Above the roof of a delivery robot, a round antenna dish stands on two uprights, 92 mm to each side of the middle and square to the roof skin. Measured from the skin's outer face, each upright carries the dish on an M6 screw at a height of 134 mm and is held below by a 20 mm square steel tube with a 1.5 mm wall, whose top lies 1.6 mm under that face; the skin itself must carry nothing and let no rain through. A scanning lidar looks past the uprights, so they may be 20 mm thick at most, a hand may push the top of one sideways with 100 N, and 40 are needed a year.

The thinner the upright, the less the lidar loses, so I start from 14 mm drawn 6061-T6 bar and turn only its foot.

The foot is a 10 mm spigot that passes through the skin and the tube's upper wall and stands on the lower wall. The two walls hold it upright like a post in a socket, 18.5 mm deep, and the skin stays unloaded. At the upper wall, 100 N gives 13.6 N·m, which would be 138 MPa in a solid section. The 5 mm core hole of the lower thread is 18 mm deep and runs into that wall, which takes 6% off the section's modulus and makes it 147 MPa, little more than half of the alloy's yield.

The shoulder stops 2 mm above the skin and squeezes a foam ring, which seals the hole. Both ends are tapped M6: 14 mm deep at the foot, for a screw through the tube's lower wall, and 20 mm at the top for the dish.

The model, in build123d:

```python
"""Sensor post. The skin's outer face is at z = 0."""

from build123d import *

THIN = 1.5
SKIN_T = THIN
HOOP_TUBE = (20, 1.5, 2)
HOOP = HOOP_TUBE[0]
ROOF_TIE_DEPTH = SKIN_T + 0.1 + HOOP / 2
GASKET_SEAT = 2
POST_D = 14
POST_L = 134
POST_SPIGOT, POST_TAPS, POST_FOOT = 10, (14, 20), ROOF_TIE_DEPTH + HOOP / 2 - HOOP_TUBE[1]  # the spigot stands on the lower wall of the square tube


def stepped(start, *steps):
    """The half section of a turned piece along Z. A step is (diameter, length), or with chamfers (diameter, length, at its start, at its end)."""
    points, z = [(0, start)], start
    for diameter, length, *chamfers in steps:
        first, last = chamfers or (0, 0)
        points += [(diameter / 2 - first, z)] * bool(first) + [(diameter / 2, z + first), (diameter / 2, z + length - last)] + [(diameter / 2 - last, z + length)] * bool(last)
        z += length
    with BuildSketch(Plane.XZ) as section:
        Polygon(*dict.fromkeys([*points, (0, z)]), align=None)
    return section.sketch


with BuildPart() as post:
    revolve(stepped(-POST_FOOT, (POST_SPIGOT, POST_FOOT + GASKET_SEAT, 0.5, 0), (POST_D, POST_L - GASKET_SEAT, 0, 0.5)), Axis.Z)
    for z, depth in zip((-POST_FOOT, POST_L), POST_TAPS):
        with Locations((0, 0, z)):
            Hole(6 / 2, depth)
            Hole(5 / 2, depth + 4)

result = post.part
```
